- End wall of three bottle bins in a cabinet's left door, at the door's free edge.
- Datum: z from the door's lower edge, y inward from its slatted face, x from this part's outer face toward the hinges.
- A stile fills y = 0 to 20. It takes 6 mm dowels, 30 mm long, in holes 12 mm deep, at x = 7.5, z = 112, 400 and 688.
- Four oak guards, 8 mm thick, lie at y = 106.2 to 114.2 and z = 32–107, 143–191, 494–569 and 749–824.
- Three oak floors, 10 mm thick, lie at y = 24.2 to 106.2, from z = 42, 504 and 759.
- Guards and floors end at x = 8 and have 2 mm edge radii.
- A magnet, 10 mm across, sits on the plane y = 118.2 at x = 7.5, z = 883, with a 3 × 25 screw.
- A strike plate on the stile ends at z = 32 and must not swivel.
- The cabinet's top is at z = 893.
- Bottles weigh 9 kg; half bears here.
- 600 a year.

Solid oak with its grain upright keeps its length and takes glue well from the oak strips. The part is 15 mm thick. Housings 7 mm deep leave 8 mm behind them, and the 10 mm magnet has 2.5 mm of wood on each side.

It reaches from y = 20 to 118.2, and from z = 32 to 890.6. Its lower end butts on the strike plate and stops it turning; its upper end clears the cabinet's top by 2.4 mm.

The housings are 0.2 mm higher than the strips, for glue, and their 2 mm corner radius matches the strips' edges. Floor and guard share one housing. The lowest guard starts at the part's end, so its housing runs out there. About 4 mm of wood remains outside the guards to hold them in. The dowel holes, 20 mm deep, fall between the floors.

The oak is planed, crosscut, routed from one face and bored in its edges.

The model, in OpenSCAD:

```openscad
// Left bin side, on the brief's datum, but with x negative toward the hinges.

$fn = 96;

DEPTH = 470;
LEFT = -1;
PLAY = 0.2;  // in glued housings
EASE = 0.8;  // at each end of what slides into place
SIDE_D = 348;
EDGE_HOLE = 20;
LEAF_T = 1.8;
HINGE_OUT = LEAF_T + 0.1;  // pin ahead of the edges
SLATS = 38;
SLAT_PITCH = 23.8;
STRIP_T = 10;
STILE_D = 20;
GUARD_T = 8;
STRIP_R = 2;  // rounded edges of all strips
HOUSING = 7;  // housed ends of all strips
BIN_SIDE_T = 15;
BIN_Z = [32, 494, 749];
GUARD_H = 75;
GUARD_SET = 4;
NARROW_Z = 143;
NARROW_H = 48;
BIN_FLOOR_W = 82;
BIN_FLOOR_UP = 10;
STILE_DOWEL_D = 6;
STILE_DOWEL_Z = [112, 400, 688];
DOOR_H = (SLATS - 1) * SLAT_PITCH + STRIP_T;
DOOR_D = DEPTH - SIDE_D - 2 * HINGE_OUT;
GUARD_Y = DOOR_D - GUARD_SET - GUARD_T;
MAGNET_T = 4.5;
TOP_MAGNET_Z = 883;
MAGNET_SCREW = [3, 25];
eps = 0.01;

// Diameter and depth of the pilot hole for a screw that first passes through a piece of thickness grip.
function pilot(screw, grip) = [0.7 * screw[0], ceil(screw[1] - grip) + 0.5];

module block(xs, ys, zs) {
    translate([min(xs), min(ys), min(zs)])
        cube([max(xs) - min(xs), max(ys) - min(ys), max(zs) - min(zs)]);
}

// Housings in the face at x for strips [y, z, depth, height], given by their lower front corners.
module housings(x, strips) {
    translate([x - HOUSING, 0, 0])
        rotate([90, 0, 90])
            linear_extrude(height = 2 * HOUSING)
                for (s = strips)
                    translate([s[0] + s[2] / 2, s[1] + s[3] / 2])
                        offset(r = STRIP_R)
                            offset(delta = -STRIP_R)
                                square([s[2] + PLAY, s[3] + PLAY], center = true);
}

BIN_STRIPS = [
    [GUARD_Y, NARROW_Z, GUARD_T, NARROW_H],
    for (z = BIN_Z) [GUARD_Y, z, GUARD_T, GUARD_H],
    for (z = BIN_Z)
        [GUARD_Y - BIN_FLOOR_W - EASE, z + BIN_FLOOR_UP, BIN_FLOOR_W + EASE + GUARD_T, STRIP_T]
];
RUN_OUT = 2 * STRIP_R;  // carries the lowest guard's housing, round corners and all, past the part's end
hand = LEFT;

difference() {
    block([0, hand * BIN_SIDE_T], [STILE_D, DOOR_D], [BIN_Z[0], DOOR_H]);

    housings(
        hand * BIN_SIDE_T,
        concat(BIN_STRIPS, [[GUARD_Y, BIN_Z[0] - RUN_OUT, GUARD_T, GUARD_H]])
    );  // the lowest runs out

    // dowel holes in the edge at the stile
    for (z = STILE_DOWEL_Z)
        translate([hand * BIN_SIDE_T / 2, STILE_D - eps, z])
            rotate([-90, 0, 0])
                cylinder(d = STILE_DOWEL_D, h = EDGE_HOLE + eps);

    // pilot hole for the magnet in the opposite edge
    magnet_pilot = pilot(MAGNET_SCREW, MAGNET_T);
    translate([hand * BIN_SIDE_T / 2, DOOR_D + eps, TOP_MAGNET_Z])
        rotate([90, 0, 0])
            cylinder(d = magnet_pilot[0], h = magnet_pilot[1] + eps);
}
```
